Keep a turning hose spigot from being pulled out of its collar when a pool cleaner is hauled up by the hose. The pull is 60 N, along the axis.

Zero is the foot of the collar, and the hose is upward. The spigot's stem is 39.6 mm in diameter, with a groove from 12.7 to 17.2 mm whose root is 37.3 mm. Below the groove the stem ends in a cone that comes down to 36.9 mm. The collar offers a fixed annular face at 17.5 mm, from 44.1 to 48.6 mm in diameter. Underneath, another part begins at 12 mm. Outward there is room to 54 mm.

The part is fitted from below, turns with the spigot in normal use without dragging, and can be removed for service with pliers. It is always wet, in chlorinated water.

A groove with a cone below it suits a split ring pushed on from the stem's end. Steel would do it thinner, but the room is there for a moulded ring in ASA, which can't rust.

It is 4.4 mm high in a 4.5 mm groove, with a bore of 37.4 mm and an outside of 48.6 mm to match the collar's face. While the spigot sits down, 0.4 mm stays free above the ring, so it doesn't drag.

Under 60 N the groove's lower wall bears on about 128 mm²: 0.5 MPa.

To pass the stem, the bore opens by 2.2 mm. In a ring 5.6 mm wide that is about 0.6 % of bending strain on average, and more opposite the gap. So the mould is fed there, and no weld line forms at the place that bends most.

The gap is 5 mm wide, with a 2 mm eye on each side for the pliers.

The model, in build123d:

```python
"""Retainer. A split ring that springs into the spigot's groove and runs under the collar's sleeve; pliers in its eyes take it off.
Zero here is the ring's underside, which lies 12.7 mm above the foot of the collar; the hose is upward."""

from build123d import *

SLEEVE_R = 24.3
RETAINER_BORE_R, RETAINER_H, RETAINER_GAP, EYE_D = 18.7, 4.4, 5, 2

with BuildPart() as ring:
    with BuildSketch():
        Circle(SLEEVE_R)
        Circle(RETAINER_BORE_R, mode=Mode.SUBTRACT)
        with Locations(((SLEEVE_R + RETAINER_BORE_R) / 2, 0)):
            Rectangle(SLEEVE_R, RETAINER_GAP, mode=Mode.SUBTRACT)
        with Locations(((SLEEVE_R + RETAINER_BORE_R) / 2 - 0.6, 0)):
            with GridLocations(0, RETAINER_GAP + 3 * EYE_D, 1, 2):
                Circle(EYE_D / 2, mode=Mode.SUBTRACT)
    extrude(amount=RETAINER_H, taper=0.6)

result = ring.part
```
